This is the flexible gear of a strain wave reducer. It is held at its rear flange and sprung oval at its front. Heights are from the rear seat.

A ball bearing, 41.72 mm outside and 6.5 mm wide, sits inside with its middle at 22.75 mm. It pushes the gear out by 0.3 mm on one axis and in by 0.3 mm on the other. The rigid mating gear has 162 teeth of module 0.27, from 18 to 26.5 mm; ours has 160. A bearing ring with a 45.5 mm bore turns round the tube from 4 mm upward, and the teeth must pass through it at assembly.

The flange locates on 80 h7. On a 74 mm circle it takes twelve M3 bolts from 0 degrees, and four M3 screws at 45 degrees and every quarter turn.

Torque is 22 N m rated and 87 N m momentary, over 1.9 billion bending cycles. We have no peening and no hob under module 0.3. After hardening we can only grind. Make 4,000 a year.

Endless bending calls for a thin wall, and torque for just enough of it. A 0.2 mm tube sees T / (2πr²t) = 40 MPa of shear at 22 N m and 158 MPa at 87 N m. The diaphragm is 0.18 mm, joined to the tube by a knee of R1.2 outside.

Hardening would distort such a wall, so the blank is 42CrMo4 hollow bar, already quenched and tempered. It is turned outside, drilled and gear-shaped while thick, then thinned from inside, ground and tumbled.

The wall under the teeth is 0.42 mm at mid-width. The tube opens like a cone, so the teeth are crowned: their flanks fall away by 0.3 degrees from mid-width to both ends, and their tips sink by 0.06 mm. The tips measure 43.58 mm across and pass the 45.5 mm bore. The 3 mm flange leaves 1 mm to the turning ring. Fatigue at the tooth roots has a thin margin and needs testing.

The part in CadQuery (millimetres):

```python
"""Flexspline."""

from math import cos, pi, radians, sin, tan
import cadquery as cq

BODY_D = 80
EDGE = 0.3  # chamfer of outside edges
HOLE_EDGE = 0.15
HEAD_H = 3
SCREWS = 4
BOLT_HOLE = 3.5
OUTER_PCD, OUTER_HOLES, REAR_SCREW_ANGLE = 74, 12, 45
FLEX_TEETH = 160
MODULE = 0.27
PRESSURE_ANGLE, TIP_ARC_R, TIP_ARC_FROM, TIP_ARC_END = 8, 0.3, 0.04, 55
ADDENDUM, DEDENDUM = 0.19, 0.32
TOOTH_THINNING = 0.06  # the circular spline's teeth are thicker by as much
TOOTH_W = 8.5
PITCH_R, HALF_PITCH = MODULE * FLEX_TEETH / 2, pi * MODULE / 2
FLANGE_T, FLANGE_BORE, FLEX_BORE = 3, 60, 41.72  # the bore is the wave bearing's size
FLEX_WALL, DIAPHRAGM_T, MOUTH_EDGE = 0.2, 0.18, 0.12
KNEE_R, RIM_R = 1.2, 0.5
TOOTH_RUNOUT = 2
CROWN_ANGLE = 0.3  # the tube opens like a cone, so the flanks fall away by this angle from mid-width to both ends
TIP_RELIEF = 0.06  # the tips sink by this from mid-width to both ends
FLEX_TIP_D = 2 * (PITCH_R + ADDENDUM)
RING_W, RING_OFFSET = 16, 1
SPLINE_T = 6.5
Z_FLANGE = HEAD_H
Z_OUTER = Z_FLANGE + FLANGE_T
Z_INNER = Z_OUTER + RING_OFFSET
Z_SPLINE = Z_INNER + RING_W
FLEX_L = Z_SPLINE + SPLINE_T - Z_FLANGE
CROWN_AT = FLEX_L - TOOTH_W / 2


def polar(r, angle):
    return r * cos(radians(angle)), r * sin(radians(angle))


def corner(x, y):
    """Selects the corner of a sketch at the given point."""
    return cq.selectors.NearestToPointSelector((x, y, 0))


def tooth_gap(pitch_r, width, lean, way, eased=0):
    """A gap on +x, so wide at pitch_r, with flanks at lean to its middle; the tips point out for way 1, in for -1."""
    def on_arc(centre, r, angle):
        height, across = (a + b for a, b in zip(centre, polar(r, angle)))
        return pitch_r + way * height, across

    s, c = sin(radians(lean)), cos(radians(lean))
    root_r = (width / 2 * c - DEDENDUM * s) / (1 - s)
    root, tip = (root_r - DEDENDUM, 0), (TIP_ARC_FROM - TIP_ARC_R * s, width / 2 + TIP_ARC_FROM * s / c + TIP_ARC_R * c)
    bottom = [on_arc(root, root_r + eased, a) for a in (-90 - lean, 180, 90 + lean)]
    top = [on_arc(tip, TIP_ARC_R - eased, a - 90) for a in (lean, (lean + TIP_ARC_END) / 2, TIP_ARC_END)]
    mirrored = [(x, -y) for x, y in top]
    return (
        cq.Workplane("XY")
        .moveTo(*bottom[-1])
        .lineTo(*top[0])
        .threePointArc(top[1], top[2])
        .lineTo(*mirrored[2])
        .threePointArc(mirrored[1], mirrored[0])
        .lineTo(*bottom[0])
        .threePointArc(bottom[1], bottom[2])
        .close()
        .val()
    )


def flex_gap(z=CROWN_AT):
    """The flexspline's gap at height z; it is narrowest at the crown."""
    eased = abs(z - CROWN_AT) * tan(radians(CROWN_ANGLE))
    outline = tooth_gap(PITCH_R, HALF_PITCH + TOOTH_THINNING, PRESSURE_ANGLE + 180 / FLEX_TEETH, 1, eased)
    return outline.moved(cq.Location((0, 0, z)))


# Drawn round, as it is made and as it springs back; in use the wave generator holds its toothed end oval
bore, tube, web = FLEX_BORE / 2, FLEX_BORE / 2 + FLEX_WALL, FLANGE_T - DIAPHRAGM_T
band = FLEX_L - TOOTH_W
sections = [flex_gap(z) for z in (band - TOOTH_RUNOUT, CROWN_AT, FLEX_L)]
gap = cq.Solid.makeLoft(sections, True)
gaps = (
    cq.Workplane("XY")
    .polarArray(0, 180 / FLEX_TEETH, 360, FLEX_TEETH)
    .eachpoint(lambda loc: gap.moved(loc))
)

outline = [
    (FLANGE_BORE / 2, EDGE), (FLANGE_BORE / 2 + EDGE, 0),
    (BODY_D / 2 - EDGE, 0), (BODY_D / 2, EDGE),
    (BODY_D / 2, FLANGE_T - EDGE), (BODY_D / 2 - EDGE, FLANGE_T),
    (tube, FLANGE_T), (tube, band - TOOTH_RUNOUT),
    (FLEX_TIP_D / 2 - TIP_RELIEF, band), (FLEX_TIP_D / 2, CROWN_AT), (FLEX_TIP_D / 2 - TIP_RELIEF, FLEX_L),
    (bore + MOUTH_EDGE, FLEX_L), (bore, FLEX_L - MOUTH_EDGE),
    (bore, web), (FLANGE_BORE / 2, web),
]
hat = (
    cq.Sketch()
    .polygon(outline + outline[:1])
    .vertices(corner(tube, FLANGE_T)).fillet(KNEE_R).reset()
    .vertices(corner(bore, web)).fillet(KNEE_R + FLEX_WALL).reset()
    .vertices(corner(FLANGE_BORE / 2, web)).fillet(RIM_R).reset()
)

underside = cq.Workplane(cq.Plane(origin=(0, 0, 0), xDir=(1, 0, 0), normal=(0, 0, -1)))
flexspline = (
    cq.Workplane("XZ")
    .placeSketch(hat)
    .revolve(360, (0, 0, 0), (0, 1, 0))
    .copyWorkplane(underside)
    .polarArray(OUTER_PCD / 2, 0, 360, OUTER_HOLES)
    .cskHole(BOLT_HOLE, BOLT_HOLE + 2 * HOLE_EDGE, 90)
    .copyWorkplane(underside)
    .polarArray(OUTER_PCD / 2, REAR_SCREW_ANGLE, 360, SCREWS)
    .cskHole(BOLT_HOLE, BOLT_HOLE + 2 * HOLE_EDGE, 90)
    .cut(gaps)
)

result = flexspline
```
